Stiffener across the end wall of an oil-filled steel tank, at mid-height.

- The end wall is 7.94 mm plate, 970 mm wide outside, with upright corners of 20 mm outside radius. It is held at the floor and at the rim, 1,409 mm apart; this part's centre lies 703 mm above the floor.
- Belt bars on the long walls, 63 mm wide and 12.7 mm thick, stop where the corners begin, 20 mm short of the end wall's outer face. The belt must run on from one to the other.
- Worst pressure on the wall: 50 kPa, inward, while the tank is filled under part vacuum.
- A terminal box hangs with its back 98 mm from one end wall.
- Outdoors, painted surroundings, wall at up to 90 °C.
- Two to a tank, 300 a year.

Without a belt the end wall would be one panel 970 mm across, and 0.43 x 0.050 x 970²/7.94² gives about 320 MPa, close to the 355 MPa yield of S355. Halving its height brings that to about 167 MPa.

The bar is a flat C, laser cut from 12.7 mm S355 plate. It takes in both round corners and ends square against the side bars, so the joints are plain butts on the straight walls, and the side bars can stay plain rectangles.

It stands out 63 mm, level with the side bars, and leaves 35 mm to the terminal box. It carries about 711 mm of wall height: 0.050 x 711 = 36 N/mm. As a simple beam 970 mm long that is 4.2 kN m. With some 250 mm of wall working as its flange, the outer edge sees about 240 MPa. The outer corners are rounded to 15 mm.

The part in CadQuery (millimetres):

```python
"""Belt end bar, for the tank's -x end. The origin is in the middle of the tank's plan, level with the bar's underside."""

import cadquery as cq

PLATE_13 = 12.7
TANK_L = 1794
TANK_W = 970
TANK_CORNER = 20
LEDGE, LEDGE_CORNER = 63, 15  # floor, belt, ribs and rim stand out this far
DECK_L, DECK_W = TANK_L + 2 * LEDGE, TANK_W + 2 * LEDGE
thick = PLATE_13

tank = (
    cq.Workplane("XY")
    .box(TANK_L, TANK_W, thick, centered=(True, True, False))
    .edges("|Z")
    .fillet(TANK_CORNER)
)

result = (
    cq.Workplane("XY", origin=(-DECK_L / 2, 0, 0))
    .box(LEDGE + TANK_CORNER, DECK_W, thick, centered=(False, True, False))
    .edges("|Z and <X")
    .fillet(LEDGE_CORNER)
    .cut(tank)
)
```
